Behind the face of our greeting robot, one upright panel carries the face shell and the parts that look or speak through it. Origin is the head's centre; x is to the side, z up.

- Nodding bracket behind: M4 screws at x ±26, z ±16; the bracket covers z ±25.5.
- Two blocks that hold the face: M4 threads at x ±128, z ±12.
- Light rings, 66 mm across, stuck on at x ±64, z 10.
- Camera at x -64, z 10: two M3 screws from behind, 24 mm apart upright.
- Speaker, 30 mm high: M3 at x ±40, z -37. Camera posts: M3 at x ±50, z -37.
- Four cable sockets, M10 x 0.75 with 12 mm hexagons, above the bracket.

The shell leaves 155 mm round the centre. A guest may push the face with 100 N. The head should stay light. 100 a year.

Everything mounts on one plane, so a flat plate is enough: 5 mm aluminium 6061-T6, laser cut, then drilled and tapped. That thickness gives M3 and M4 screws full threads without nuts, at about 0.3 kg.

The middle is 204 x 100 mm, centred 4 mm low. That is just enough to back both light rings and the speaker. Two ears, 44 mm high, reach out to 276 mm overall for the face's blocks, where clearance holes of 4.5 mm take the screws.

The sockets sit in a row at z 35, 18 mm apart. Their hexagons end at z 29, clear of the bracket.

With 100 N on the face, each ear takes 50 N, 102 mm from the bracket's screws. Through the row of holes there, about 82 mm of plate is left: 5.1 N m gives 15 MPa.

The part in OpenSCAD (millimetres):

```openscad
// Face plate.
// Carries the head's shells, and the eye lights, cameras and speaker behind their openings. y is up.

$fn = 96;

CLEAR_M3 = 3.4;  // clearance holes
CLEAR_M4 = 4.5;
SIDES = [1, -1];  // left, right
EYE_X = 64;
EYE_Z = 10;
CRADLE_HOLES = [52, 32];
FACE_PLATE_T = 5;
FACE_PLATE = [204, 100, 20];  // width, height, corner radius
FACE_PLATE_Z = -4;
FACE_PLATE_EARS = [276, 44, 6];
FACE_PLATE_HOLES = [256, 24];
HEAD_PLUGS_X = [-27, -9, 9, 27];  // four sockets for M8 cable plugs, screwed into the plate by M10 x 0.75
HEAD_PLUG_Z = 35;
M8_SOCKET_D = 10;
CAMERA_HOLES = 24;
SPEAKER_Z = -37;
SPEAKER_HOLES = 80;
CAMERA_POSTS_X = 50;

// The four corners of a pattern x by y.
function corners(size) = [for (a = [-1, 1], b = [-1, 1]) [a * size[0] / 2, b * size[1] / 2]];

HEAD_PLUGS = [for (x = HEAD_PLUGS_X) [x, HEAD_PLUG_Z]];
CAMERA_SCREWS = [for (s = SIDES) [-EYE_X, EYE_Z + s * CAMERA_HOLES / 2]];
SPEAKER_SCREWS = [for (s = SIDES) [s * SPEAKER_HOLES / 2, SPEAKER_Z]];
CAMERA_POSTS = [for (s = SIDES) [s * CAMERA_POSTS_X, SPEAKER_Z]];

module circles(points, d) {
    for (p = points)
        translate(p)
            circle(d = d);
}

module rounded_rectangle(size) {
    r = size[2];
    offset(r = r)
        square([size[0] - 2 * r, size[1] - 2 * r], center = true);
}

module face_plate() {
    linear_extrude(height = FACE_PLATE_T)
        difference() {
            union() {
                translate([0, FACE_PLATE_Z])
                    rounded_rectangle(FACE_PLATE);
                rounded_rectangle(FACE_PLATE_EARS);
            }
            circles(HEAD_PLUGS, M8_SOCKET_D);  // tapped, fine
            circles(corners(FACE_PLATE_HOLES), CLEAR_M4);
            circles(CAMERA_SCREWS, CLEAR_M3);
            circles(corners(CRADLE_HOLES), 4);  // tapped
            circles(concat(SPEAKER_SCREWS, CAMERA_POSTS), 3);  // tapped
        }
}

face_plate();
```
